Three tap-changer rotors, one for each phase of a 34.5 kV winding, must turn together with an earthed steel spindle. This part joins them. It works in transformer oil at up to about 95 °C and must insulate the phases from each other and from the spindle; the impulse level is 150 kV.

All positions run from the floor of the spindle's socket.
- Socket: bore 20.1, 25 deep, with a 6 mm cross pin at 12.5.
- Rotors: bore 20.1, 25 thick, with 6 mm cross bolts at 59.5, 157.5 and 255.5. All cross holes are parallel.
- Fixed decks: 8 thick, bore 20.5, starting at 80, 178 and 276. They may steady the shaft.

Each rotor carries a contact shoe 48.3 mm from the axis, which must stop squarely on two contacts. The lever puts in about 3 N m and swings 60° either way. We need 200 a year.

A glass-epoxy rod does both jobs here: it carries the torque, and it puts no metal between the phases or toward the earthed spindle. G10 also stands hot oil.

I take ground rod of 20 mm, which fits the 20.1 bores as bought, so only sawing and cross holes remain. At a cross hole the torque gives 3,000 / (π x 20³ / 16 - 6 x 20² / 6) = 2.6 MPa, so strength doesn't set the diameter.

Accuracy does matter. A play of 0.1 mm at the shaft's surface, 10 mm from the axis, becomes 0.5 mm at a shoe. The four 6 mm holes are therefore reamed, and all in one jig, so that the three rotors point the same way.

The length is 295 mm. The rod passes through all three decks and stands 11 mm out of the last, so its far end is steadied in that deck's bore instead of hanging free.

CAD program (build123d, mm):

```python
"""Tap shaft."""

from build123d import *

WALL_Y = 600  # depth of the cabinet, and outer face of the tank front
TAP_SHAFT_D = 20
TAP_SHAFT_L = 295
DECK_T = 8
STANDOFF_L = 90
GLAND_BACK = 30
GLAND_IN = GLAND_BACK + DECK_T
SOCKET_FLOOR, SPINDLE_IN = GLAND_IN + 10, GLAND_IN + 35
ROTOR_T = 25
ROTOR_GAP = 8
DECK_Y = [WALL_Y + GLAND_IN + STANDOFF_L + k * (STANDOFF_L + DECK_T) for k in range(3)]
ROTOR_Y = [y - ROTOR_GAP - ROTOR_T / 2 for y in DECK_Y]
SPINDLE_PIN_Y = WALL_Y + (SOCKET_FLOOR + SPINDLE_IN) / 2
SHAFT_PINS = [y - WALL_Y - SOCKET_FLOOR for y in (SPINDLE_PIN_Y, *ROTOR_Y)]
CROSS_PIN_D = 6  # reamed, for the rotors' bolts too: play here would set the shoes off their contacts
UP = (Align.CENTER, Align.CENTER, Align.MIN)

with BuildPart() as p:
    Cylinder(TAP_SHAFT_D / 2, TAP_SHAFT_L, align=UP)
    with Locations(*[(0, 0, z) for z in SHAFT_PINS]):
        Cylinder(CROSS_PIN_D / 2, 2 * TAP_SHAFT_D, rotation=(0, 90, 0), mode=Mode.SUBTRACT)

result = p.part
```
